- Upright at a robot's rear corner; holds up a hook from which the robot hangs.
- Datum: centre of its foot, on the frame's top. The seat is 25.4 mm wide and 50.8 front to back.
- Holes in neighbours are 5.1 mm; y runs rearward, z up.
- Hook plates, both sides, 25.4 apart: y ±13, z 891, 942, 993. Their top edge is near z 1,009.
- Brace gusset, outer side: y -13, z 789, 859.
- Foot gusset, outer side: y ±13, z 49, 79. Cleat, inner side: y 12.7, z 19.
- Rear gusset, on the centreline: z 19, 39, 129, 152.
- Air-tank clips, front face: M5 threads opening rearward at z 179 and 364. Screw heads are 9.5 mm.
- Load: 500 N at the hook, 347 mm ahead of the datum.
- Two a year.

The hook's overhang makes this a bending job: 500 N x 347 mm = 173 N m just above the brace. Tube of 50.8 x 25.4 mm, with its deep side fore and aft, matches the seat and the gap between the hook plates.

With 1.6 mm walls the section modulus is about 2,850 mm³ across a row of rivet holes, so the stress is 61 MPa. 6061-T6 yields near 240, and a thicker wall would only add weight high up.

I saw it to 1,006.8 mm and drill it in a jig. Blind rivets suit a closed tube, and most holes pass through both walls in one stroke.

The tank clips differ. Their screws clamp the front wall alone, through 5.5 mm holes, so the tube isn't squeezed. An 11 mm hole opposite each lets screw and key in from behind.

The model, in CadQuery:

```python
"""Post. The tank clips' screws clamp the front wall alone, and go in through holes in the rear one."""

import cadquery as cq

SIDES = (-1, 1)
INCH = 25.4
THIN_WALL = 1.6
CLEAT_HOLE = 19
RIVET_HOLE = 5.1
CLEAR = {4: 4.5, 5: 5.5, 6: 6.6}
WHEEL_D = 101.6
AXLE_Z = WHEEL_D / 2
RAIL_TOP = AXLE_Z + INCH
FRAME_L = 710
RAIL_END = FRAME_L / 2 - INCH
END_Y = RAIL_END + INCH / 2
POST_Y, POST_TOP = RAIL_END, 1083
POST_FOOT_RIVETS = [(POST_Y + across, z) for across in (-13, 13) for z in (125, 155)]
POST_HEAD_RIVETS = [(POST_Y - 13, 865), (POST_Y - 13, 935)]
HEEL_POST_Z = (95, 115, 205, 228)  # a gusset across the robot holds each post's foot to the end member
FIXED_HOOK_RIVETS = [(POST_Y + across, z) for across in (-13, 13) for z in (967, 1018, 1069)]
TANK_Z = 195
TANK_L = 305
CLIP_Z, ACCESS_HOLE = (TANK_Z + 60, TANK_Z + TANK_L - 60), 11


def box_tube(width, depth, wall, length, across=(), through=()):
    """Rectangular tube along z from 0. Holes (diameter, centres) pass both walls: across along x at (y, z), through along y at (x, z)."""
    tube = (
        cq.Workplane("XY")
        .rect(width, depth)
        .rect(width - 2 * wall, depth - 2 * wall)
        .extrude(length)
    )
    for plane, holes in (("YZ", across), ("XZ", through)):
        for diameter, centres in holes:
            tube = tube.cut(
                cq.Workplane(plane)
                .pushPoints(centres)
                .circle(diameter / 2)
                .extrude(max(width, depth), both=True)
            )
    return tube


def post_spots(points):
    return [(y - POST_Y, z - RAIL_TOP) for y, z in points]


POST_CLEAT_RIVET = (END_Y, RAIL_TOP + CLEAT_HOLE)

rivets = POST_FOOT_RIVETS + POST_HEAD_RIVETS + FIXED_HOOK_RIVETS + [POST_CLEAT_RIVET]
post = box_tube(INCH, 2 * INCH, THIN_WALL, POST_TOP - RAIL_TOP,
                across=[(RIVET_HOLE, post_spots(rivets))], through=[(RIVET_HOLE, [(0, z - RAIL_TOP) for z in HEEL_POST_Z])])
for way, diameter in zip(SIDES, (CLEAR[5], ACCESS_HOLE)):
    post = post.cut(
        cq.Workplane("XZ", origin=(0, way * INCH, 0))
        .pushPoints([(0, z - RAIL_TOP) for z in CLIP_Z])
        .circle(diameter / 2)
        .extrude(way * 2 * THIN_WALL)
    )

result = post
```
